Four of these hold the two side plates of a hand-cranked pasta machine parallel, with their inner faces 75 mm to either side of the rod's middle. The plates are 1 mm thick, with 5.2 mm holes, and are clamped from outside by M5 nuts. On the left, and at two rods on the right, a 1 mm washer and a 4.7 mm nut follow the plate; at the other two on the right come a 6 mm spacer, a 1.5 mm bracket and a 2.5 mm thin nut. Plastic covers begin 86.7 mm from the middle. The cook's hand loads the frame with up to 33 N at the crank, and moist dough passes close by. One piece should serve all four places, 200,000 a year.

The hand's 33 N is small; what matters is that the plates end up exactly 150 mm apart. So I turn the rod from free-cutting steel 11SMnPb30 with a 6.5 mm body between two shoulders, and the nuts clamp each plate against its shoulder. The bearing ring between 6.5 mm and the 5.2 mm hole is 11.9 mm², so 1 kN of clamping presses it with 84 MPa.

The longest stack sets the ends: 75 + 1 + 6 + 1.5 + 2.5 = 86 mm from the middle. There the thin nut is just filled, and 0.7 mm remains to the cover. Both ends are the same M5, so the rod can't be put in the wrong way round. The tips have 0.6 mm chamfers to find holes and nuts. Nickel plating protects the steel beside the dough.

CAD program (CadQuery, mm):

```python
"""Tie rod."""

import cadquery as cq

HALF = 75
ROD_D = 6.5
ROD_THREAD = 5
ROD_END = 86

ROD_TIP = [(ROD_THREAD / 2 - 0.6, ROD_END), (ROD_THREAD / 2, ROD_END - 0.6), (ROD_THREAD / 2, HALF), (ROD_D / 2, HALF)]


def leftward(profile):
    return [(r, -z) for r, z in profile]


result = (
    cq.Workplane("XZ")
    .polyline([(0, -ROD_END), *leftward(ROD_TIP), *reversed(ROD_TIP), (0, ROD_END)])
    .close()
    .revolve(360, (0, 0, 0), (0, 1, 0))
)
```
